A rocker switch for 115 V has to be mounted on the sloping shoulder of a pool cleaner's supply, in reach of rain and of knocks in transport. The shoulder is a flat of 40 x 80 with a 20 x 39 opening near its middle and two holes for M3 screws, 28 above and below the opening's centre. Between it and this part lies a soft foam gasket, 29 x 66 and 2 thick, which should be squeezed by about a third and no more. The switch has a body of 12.7 x 19 that clips into a plate 2 thick; its bezel is 15 x 21 and its rocker stands 5 proud of the plate. The yearly need is 30,000.

The clips settle the thickness: a plate of 2 mm, 32 x 66, with a 13 x 19.3 window for the switch's body. It carries a mains switch, so it is injection-moulded in flame-rated PC-ABS V0.

Foam this soft would be crushed unevenly by two screws. Two rails 1.3 mm high therefore run along the long edges of the rear face, just outside the 29 mm gasket. They meet the shoulder when the foam has gone from 2 to 1.3 mm, a 35 % squeeze.

Rails alone would hold that only along the edges. The screws pull midway between them, on a free span of 29.6 mm. With all 23 mm from window to end taken as a beam 2 mm thick (E = 2400 MPa) and the foam's push left out, 50 N at a screw, which is little for M3, would bow the plate by about 0.7 mm. The foam there would be down to some 0.6 mm, a 70 % squeeze, where the limit is a third. So a boss 6 mm across and 1.3 mm high stands round each screw hole on the rear face and takes the screw's pull straight to the shoulder. The gasket's designer is asked for 6 mm holes at the screws, to let the bosses through; they leave 2 mm of foam at each end of the gasket.

On the front, two ribs 48 mm long flank the switch and rise 6 mm above the plate. The rocker stands 5 proud, so a flat object that strikes the panel meets the ribs first. They lie 9.8 mm from the centre line, clear of the bezel.

The part in CadQuery (millimetres):

```python
"""Switch panel. The rails under its long edges and the bosses round its screw holes set the gasket's squeeze."""

import cadquery as cq

DRAFT = 1.0
SWITCH_PLATE, SWITCH_SCREWS = (32, 66), [(0, -28), (0, 28)]
FOAM_GAP = 1.3

width, length = SWITCH_PLATE

panel = (
    cq.Workplane("XY")
    .box(width, length, 2, centered=(True, True, False))
    .edges("|Z")
    .fillet(3)
)

rib = cq.Sketch().rect(2.4, 48).vertices().fillet(1)
for x in (-11, 11):
    panel = panel.union(
        cq.Workplane("XY", origin=(x, 0, 1)).placeSketch(rib).extrude(7, taper=2)
    )

rails = (
    cq.Workplane("XY")
    .pushPoints([(side * (width / 2 - 0.6), 0) for side in (-1, 1)])
    .rect(1.2, length - 8)
    .extrude(-FOAM_GAP)
)
panel = panel.union(rails)

# they take the screws' pull, through holes in the gasket
for x, y in SWITCH_SCREWS:
    panel = panel.union(
        cq.Workplane("XY", origin=(x, y, 0))
        .workplane(invert=True)
        .circle(6 / 2)
        .extrude(FOAM_GAP, taper=DRAFT)
    )

top = cq.Workplane("XY", origin=(0, 0, 2))
panel = panel.copyWorkplane(top).rect(13, 19.3).cutBlind(-2)
panel = panel.copyWorkplane(top).pushPoints(SWITCH_SCREWS).hole(3.2)

result = panel
```
